We need an insulating support for the two charging contacts of a 24 V robot. Datum: x 0 is the rear face of a 2 mm steel plate, y 0 the centre line, z 0 the height of the dock's pins.

The plate has 3.9 mm holes at y ±45. The contacts are copper strips 26 mm high. Their feet must lie at x 50, with holes at y ±20 and ±70. Each strip runs on to a bolted cable terminal at y ±88, whose 11 mm washer and nut sit on the strip's front side and need free space.

Each dock pin pushes forward with 20 N at y ±45. The contacts carry 45 A for two hours, and must stay insulated from each other and from the plate. Dusty indoor air. Quantity: 1,500 a year.

A plain bar does the whole job, so I saw it from PVDF and drill it. That needs no mould, but 1,500 bars take 519 kg of costly stock a year. A ribbed moulding of class V-0 would need far less plastic and could repay its mould, so both should be priced before a year's stock is ordered. Acetal would cost far less, and it too insulates and holds tapping screws well. But it is only of class HB in UL 94 and burns on once lit, and a dusty pin with 10 milliohms makes 20 W at 45 A, with nobody beside the dock. So the stock must be PVDF of class V-0, which in that class's test goes out by itself within 10 seconds. The bar weighs 346 g, 72 g more than in acetal.

The bar is 50 mm deep, which is the distance from plate to contact feet. It is 25 mm high, just inside the strips. Its length of 156 mm leaves 8 mm beyond the outer screws and ends 4.5 mm short of the terminals' washers, so the cable joint is clamped metal on metal and not through plastic that creeps.

Six pilot holes of 2.7 mm, 14 mm deep, take 3.5 mm tapping screws: two from the plate's side and four from the contacts'. With 50 mm between the faces they cannot meet, and 22 mm of PVDF stays between their ends. The pins' push goes straight through the block in compression.

The model, in FreeCAD:

```python
"""Contact block, of PVDF stock, UL 94 V-0. The plate's rear face lies at x 168 here, and the dock's pins at z 275."""

import FreeCAD as App
import Part
from FreeCAD import Vector

CONTACTS_Y = (-45, 45)
CONTACT_Z = 275
PILOT = 2.7
BACK_X = 168
CONTACT_BLOCK = (50, 156, 25)
BLOCK_PILOT = 14
CONTACT_FEET = 25


def bores(points, way, d, depth):
    return [Part.makeCylinder(d / 2, depth, p, way) for p in points]


AHEAD = Vector(-1, 0, 0)
ASTERN = Vector(1, 0, 0)


def block_screws():
    return [Vector(BACK_X, y, CONTACT_Z) for y in CONTACTS_Y]


def contact_screws():
    return [Vector(BACK_X + CONTACT_BLOCK[0], y + k * CONTACT_FEET, CONTACT_Z) for y in CONTACTS_Y for k in (-1, 1)]


insulator = Part.makeBox(*CONTACT_BLOCK, Vector(BACK_X, -CONTACT_BLOCK[1] / 2, CONTACT_Z - CONTACT_BLOCK[2] / 2))
insulator = insulator.cut(bores(block_screws(), ASTERN, PILOT, BLOCK_PILOT) + bores(contact_screws(), AHEAD, PILOT, BLOCK_PILOT))

result = insulator
Part.show(result)
```
